Design the piece that covers the back of the thumb in an air-driven exercise glove and carries the thumb's bellows. Take the middle of its mouth, in the plane of its seam with the thumb's pad, as datum. That seam is 27 mm wide near the mouth, 26 at 46 mm and closes round at 72 mm. At the mouth the crown stands 23 mm above the seam plane and meets the glove's root, whose edge lies 35° from square to the thumb, further back on the right side as seen from above with the tip pointing away; from there the crown must fall toward the tip at 15°, parallel to the bellows. Two bellows holders, 12 to 15.5 mm wide, sit on the crown: one 17 mm long centred 22 mm along, one 14 mm long starting at 49 mm. The thumb bends 45° and 55° about axes 8 mm under the crown, 7 and 38 mm along. A tape takes the bellows' thrust. 20,000 a year.

Between the two holders the cloth's face has to grow by 8 mm x 0.96 rad = 7.7 mm when the thumb bends. Over the 24 mm that is free between their stitches, that is about a third. A woven cloth would block the joint, so this is 2 mm four-way stretch neoprene.

It arches across the thumb and closes at the tip, a double curve, so it is shaped over a heated last. The last runs on behind the datum, so that the mouth can be trimmed at its 35° slant.

The sides stand nearly upright near the mouth and the arch takes over toward the tip: the curved part is 16 mm high behind the mouth, 12 at 30 mm and 3.5 at the end, before the tip is rounded. The depth falls with the crown to 6.4 mm at 62 mm, and from there the tip rounds off over the last 10 mm to meet the pad's rim.

The model, in CadQuery:

```python
"""Thumb back."""

import math
import cadquery as cq

ORANGE_T = 2
FAR = 250  # beyond every panel
THUMB_DIP = 34
LAST_FOOT, LAST_PAST, LAST_SECTIONS = 4, 3, 16  # it reaches so far under the cloth's rim and past its mouth
THUMB_TAPER = 18
THUMB_SLANT = math.degrees(math.atan(math.tan(math.radians(THUMB_DIP)) / math.cos(math.radians(THUMB_TAPER))))  # of the thumb to its mouth
# Rows of y, left, right, rise, curve; the tip closes over the length of its dome
THUMB_BACK = ((-12, -13.5, 13.5, 26, 16), (30, -13.5, 13.5, 14.9, 12), (72, -11.5, 11.5, 3.8, 3.5)), 10


def row_at(last, y, wall=0):
    """The section at y, on a fair curve through the rows, so far inside the cloth's face."""
    rows, dome = last

    def fair(y):
        shares = [math.prod((y - other[0]) / (row[0] - other[0]) for other in rows if other is not row) for row in rows]
        return [sum(share * size for share, size in zip(shares, sizes)) for sizes in zip(*rows)]

    _, left, right, rise, curve = fair(y)
    _, inset_left, inset_right, inset_rise, _ = [wall * math.hypot(1, b - a) for a, b in zip(fair(y - 0.5), fair(y + 0.5))]
    left, right, into = left + inset_left, right - inset_right, y - rows[-1][0] + dome
    full = math.sqrt(1 - (into / (dome - wall)) ** 2) if dome and into > 0 else 1
    middle, half = (left + right) / 2, (right - left) / 2 * full
    return y, middle - half, middle + half, (rise - inset_rise) * full, (curve - inset_rise) * full


def on_row(row, angle):
    """A point of a section's curved top, from its right side over to its left."""
    y, left, right, rise, curve = row
    middle, half = (left + right) / 2, (right - left) / 2
    return cq.Vector(middle + half * math.cos(math.radians(angle)), y, rise - curve * (1 - math.sin(math.radians(angle))))


def arch(row):
    y, left, right, _, curve = row
    points = [on_row(row, angle) for angle in range(0, 181, 15)]
    tangents = [cq.Vector(0, 0, way * curve * math.radians(15)) for way in (1, -1)]
    top = cq.Edge.makeSpline(points, tangents=tangents, parameters=list(range(13)), scale=False)
    corners = [points[-1], cq.Vector(left, y, -LAST_FOOT), cq.Vector(right, y, -LAST_FOOT), points[0]]
    return cq.Wire.assembleEdges([top, *(cq.Edge.makeLine(a, b) for a, b in zip(corners, corners[1:]))])


def last_body(last, wall=0):
    """The solid inside the cloth's face; with wall, the last itself. Its sections close up toward a tip."""
    rows, dome = last
    past, shares = LAST_PAST if wall else LAST_PAST / 2, [k / LAST_SECTIONS for k in range(LAST_SECTIONS + 1)]
    start, end = rows[0][0] - past, rows[-1][0] + (-wall if dome else past)
    places = [end - (end - start) * (max(share, 0.02) ** 2 if dome else share) for share in shares]
    return cq.Workplane(obj=cq.Solid.makeLoft([arch(row_at(last, y, wall)) for y in places]))


last = THUMB_BACK
thickness = ORANGE_T

# The room above the rim and beyond the slanted mouth
keep = (
    cq.Workplane("XY")
    .box(2 * FAR, FAR, FAR, centered=(True, False, False))
    .rotate((0, 0, 0), (0, 0, 1), -THUMB_SLANT)
)

result = last_body(last).cut(last_body(last, thickness)).intersect(keep)
```
